This lid closes a drone's motor pod from below and cools the motor controller inside. Allow 5 W. The rotor's wash blows over it, rain included. We need 3,000 a year.

Origin: the arm's axis (x, outward) crosses the motor's axis (z, up). The pod's wall is 57 mm across; a foam ring of 53.4 to 56 mm lies on the lid at z = -14. The controller's underside is at z = -8.6. Four 2.2 mm screws on a 22.5 mm radius, at 45°, go up through the lid and the board, and the lid must press the board home. The hot switches meet a soft pad of 5 W/mK, 8 x 23 mm, centred at (-9.5, -1.5), to be squeezed to 1.2 mm.

An antenna stub hangs from z = -29.5 at x = 9. Its spigot, 16.4 mm across at the root and 15.4 mm at the tip, stands 10 mm up into the lid, and its coax comes from inside. Outboard, a lamp lens is bonded below z = -17, between x = 20 and 29; the lamp's 4 mm stem passes up at x = 23.5.

The lid is also the heat sink, so it is metal. Die casting gives its thin walls, pedestal and posts in one shot, and 3,000 a year carry the tool. It is painted against the weather.

A pedestal rises to z = -9.8, 1.2 mm under the board. The pad passes 5 W/mK x 184 mm² / 1.2 mm = 0.77 W/K, so 5 W cost about 7 K. The pedestal is hollow from below, which keeps the wall near 1.5 mm.

Four posts reach z = -8.6 and press the board against the pod. The screw heads lie in wells from below, under 2 mm of metal.

A housing drops to z = -29.5 for the antenna. It holds a solid seat with a hole 10 mm deep that narrows from 16.5 to 15.5 mm, so the long stub has a firm root, and the coax runs straight into it. The housing ends at about x = 20, where the lens begins. A 4.2 mm hole passes the lamp's stem. The core pins have 3° of draft.

The part in build123d (millimetres):

```python
"""Front pod cap."""

import math
from build123d import *

DRAFT = 1.0
GLUE = 0.1  # bond line
TAPPING_CLEAR = 2.5
POD_R = 28.5
POD_LOW = -14
POD_WALL = 1.5
POD_SCREW_R = 22.5
ESC_Z = -8.6
LED_X = 23.5
CAP_LOW = -17
HOUSING_LOW = -29.5
STUB_X = 9
STUB_SPIGOT = 15.5
STUB_SEAT = 10
CORE_DRAFT = 3
HEAT_PAD, HEAT_PAD_AT, HEAT_PAD_GAP = (8, 23, 1.5), (-9.5, -1.5), 1.2  # under the controller's high-side switches, on a pedestal of the cap
HOUSING_BACK = -3.5
POD_DRAIN = 2.5
LAMP = [(20, -7.5), (29, -6.5, 2.5), (29, 6.5, 2.5), (20, 7.5)]


def slope(degrees):
    return math.tan(math.radians(degrees))


def polar(radius, degrees):
    return radius * math.cos(math.radians(degrees)), radius * math.sin(math.radians(degrees))


def ring_of(radius, count, first=0):
    return [polar(radius, first + 360 * k / count) for k in range(count)]


def level(z):
    return Plane.XY.offset(z)


def outline(plane, corners):
    """A sketch through corners (u, v) or (u, v, radius)."""
    with BuildSketch(plane) as sketch:
        Polygon(*[c[:2] for c in corners], align=None)
        for u, v, radius in (c for c in corners if len(c) > 2 and c[2]):
            fillet(sketch.vertices().sort_by_distance((u, v, 0))[0], radius)
    return sketch.sketch


def rectangle(u0, u1, v0, v1, radius=0):
    return [(u0, v0, radius), (u1, v0, radius), (u1, v1, radius), (u0, v1, radius)]


def inset(corners, by, shrink=None):
    """An anticlockwise outline with its edges moved in by one amount, or by one each; its radii follow by shrink."""
    count = len(corners)
    amounts = by if isinstance(by, list) else [by] * count
    shrink = by if shrink is None else shrink
    ways = [Vector(b[0] - a[0], b[1] - a[1]).normalized() for a, b in zip(corners, [*corners[1:], corners[0]])]
    moved = []
    for k, corner in enumerate(corners):
        a, b = ways[k - 1], ways[k]
        turn = a.cross(b).Z
        shift = (b * amounts[k - 1] - a * amounts[k]) / turn
        radius = max(corner[2] - math.copysign(1, turn) * shrink, 0.5) if len(corner) > 2 and corner[2] else 0
        moved.append((corner[0] + shift.X, corner[1] + shift.Y, radius))
    return moved


def lofted(*sections):
    """A straight-sided solid through sections (plane, corners)."""
    with BuildPart() as solid:
        loft([outline(*section) for section in sections], ruled=True)
    return solid.part


def tapered(corners, z0, z1, draft=DRAFT):
    """An outline at z0, drawn to z1 with draft."""
    return lofted((level(z0), corners), (level(z1), inset(corners, abs(z1 - z0) * slope(draft))))


def post(at, z0, z1, d, draft=DRAFT):
    """A boss or core pin that stands on z0 and is d across at its free end z1."""
    plane = Plane((*at, z0), z_dir=(0, 0, z1 - z0))
    return Solid.make_cone(d / 2 + abs(z1 - z0) * slope(draft), d / 2, abs(z1 - z0), plane)


POD_SCREWS = ring_of(POD_SCREW_R, 4, 45)


def cap_body(wall=0):
    """A pod's cap with its antenna housing as a solid, or with wall the room inside it."""
    with BuildPart() as body:
        r = POD_R - 0.4 - wall
        revolve(outline(Plane.XZ, [(0, CAP_LOW + wall), (r - 0.2, CAP_LOW + wall, 2 - 0.6 * wall), (r, POD_LOW + wall), (0, POD_LOW + wall)]), Axis.Z)
        top, low = rectangle(HOUSING_BACK, LAMP[0][0] - GLUE, -12.5, 12.5, 5), rectangle(HOUSING_BACK + 1, LAMP[0][0] - 0.7, -11, 11, 5)
        add(lofted((level(CAP_LOW + 0.5 + wall), inset(top, wall)), (level(HOUSING_LOW + wall), inset(low, wall))))
    return body.part


def pedestal(wall=0):
    """What rises from the cap's floor to the thermal pad, or with wall its hollow, which is open below."""
    (x, y), (wide, long, _) = HEAT_PAD_AT, HEAT_PAD
    plan = inset(rectangle(x - wide / 2, x + wide / 2, y - long / 2, y + long / 2, 2.2), wall)
    return tapered(plan, ESC_Z - HEAT_PAD_GAP - wall, CAP_LOW + 1 - wall, -CORE_DRAFT)


stub = True

with BuildPart() as cap:
    add([cap_body(), tapered(inset(LAMP, -0.1), POD_LOW, CAP_LOW, 2)])
    add(cap_body(POD_WALL), mode=Mode.SUBTRACT)
    add([pedestal(), *[post(at, CAP_LOW + 1, ESC_Z, 6.8, CORE_DRAFT) for at in POD_SCREWS]])
    add(pedestal(POD_WALL), mode=Mode.SUBTRACT)
    add([post(at, CAP_LOW - 1, ESC_Z - 2, 4.5, CORE_DRAFT) for at in POD_SCREWS], mode=Mode.SUBTRACT)
    add([post(at, ESC_Z, ESC_Z - 2, TAPPING_CLEAR, CORE_DRAFT) for at in POD_SCREWS], mode=Mode.SUBTRACT)
    add(post((LED_X, 0), POD_LOW, CAP_LOW - 1, 4.2, CORE_DRAFT), mode=Mode.SUBTRACT)
    if stub:
        add(tapered(rectangle(HOUSING_BACK - 2, 30, -20, 20), HOUSING_LOW + 1, HOUSING_LOW + STUB_SEAT, CORE_DRAFT) & cap_body(POD_WALL / 2))
        add(post((STUB_X, 0), HOUSING_LOW - 0.5, HOUSING_LOW + STUB_SEAT, STUB_SPIGOT, CORE_DRAFT), mode=Mode.SUBTRACT)
    else:
        add(post((STUB_X, 0), HOUSING_LOW + POD_WALL + 1, HOUSING_LOW, POD_DRAIN, CORE_DRAFT), mode=Mode.SUBTRACT)

result = cap.part
```
